A fan motor and its shaft line hang in three steel holders, and their hum must not reach the case. Design one cushion to suit all three places. Datum: the shaft axis, with z = 0 at the holder's face.

- Inside: a 30 mm round seat. On the motor it is 26 mm long; at the shaft's end it is a ball bearing's outer ring, 9 mm wide.
- Outside: a 46.4 mm round opening, formed by the edge of a 1.5 mm plate above and a strap 18 mm wide below.
- The motor's end face stands 4 mm from the holder and must not touch it.
- Load: up to 30 N of weight on each, and 0.44 N·m of motor torque shared by two.
- Warm, sometimes damp air; 12,000 a year.

EPDM rubber stands warmth and damp, and a simple round shape can be compression moulded in two halves without undercuts.

Grip comes from making the ring oversize. Its bore is 29.2 mm, stretched over the 30 mm seat, and its body is 48 mm, squeezed into 46.4 mm. The wall goes from 9.4 to 8.2 mm, a squeeze of 13 %. Each motor ring must hold 0.22 N·m, which is only 0.22 / 0.0232 = 9.5 N at its outside.

A rim, 58 mm across and 4 mm thick, fills the gap between motor and holder, so the motor bears on rubber when it is pushed along the shaft. Behind it the body is 22 mm long, to cover the 18 mm strap. The whole ring is 26 mm long, like the motor's seat.

The model, in CadQuery:

```python
"""Mount ring."""

import cadquery as cq

SEAT_D = 30
MOUNT_D = 48
MOUNT_L = 26
MOUNT_RIM = 4
MOUNT_RIM_D = 58
STRETCH = 0.4
profile = [(SEAT_D / 2 - STRETCH, -MOUNT_RIM), (MOUNT_RIM_D / 2, -MOUNT_RIM), (MOUNT_RIM_D / 2, 0), (MOUNT_D / 2, 0),
           (MOUNT_D / 2, MOUNT_L - MOUNT_RIM), (SEAT_D / 2 - STRETCH, MOUNT_L - MOUNT_RIM)]

result = cq.Workplane("XZ").polyline(profile).close().revolve(360, (0, 0, 0), (0, 1, 0))
```
